A wafer aligner's spindle takes its vacuum through a stationary feed at its lower end. An arm on that feed keeps it from turning with the spindle. We need the distance piece that holds this arm below the motor plate.

Measure from the spindle's axis and the arm's top face. The piece stands on an axis 23 mm from the spindle's. The plate's underside is 18 mm above the arm. Arm and plate both have 3.4 mm holes there, and one M3 screw passes through everything from below, clamping with about 1 kN. The arm is 8 mm wide. A pulley flange 36 mm across turns on the spindle at this height.

If the feed's seal seizes, the spindle's peak torque of 0.3 N m pushes the arm sideways with 13 N, about 20 mm below the plate. The whole group rides up and down on a lift. Clean room; 60 a year.

This is a tube in compression, so the only real choice is its diameter. The pulley flange reaches 18 mm from the spindle and the post's axis is at 23 mm. An outside diameter of 6 mm leaves a 2 mm gap; 8 mm would leave 1 mm. The bore is 3.4 mm, to match the neighbours' holes.

That leaves a ring of 19 mm². The screw's 1 kN presses on it with 52 MPa, well inside what 6061-T6 bears. A seized seal bends the joint with about 260 N mm. The clamped ring would start to open at about 990 N mm (1000 x (6² + 3.4²) / (8 x 6)), so it stays shut.

The length is 18 mm, face to face. The post is drilled and parted from 6 mm drawn bar, tumbled to remove burrs, and black anodised. It needs no thread of its own, as the long screw does the holding.

The model, in FreeCAD:

```python
"""Feed post. The origin is on the post's own axis, 23 mm from the spindle's, at the arm's top face; z runs up to the motor plate."""

import FreeCAD as App
import Part
from FreeCAD import Vector

CLEARANCE = {2: 2.4, 2.5: 2.9, 3: 3.4, 4: 4.5, 5: 5.5}
MOTOR_PLATE_Z = (133, 136)
FEED_ARM_Z = (111.5, 115)
SPACER_D = 6
bore = CLEARANCE[3]
d = SPACER_D
length = MOTOR_PLATE_Z[0] - FEED_ARM_Z[1]

post = Part.makeCylinder(d / 2, length)
hole = Part.makeCylinder(bore / 2, length + 2, Vector(0, 0, -1))

result = post.cut(hole)
Part.show(result)
```
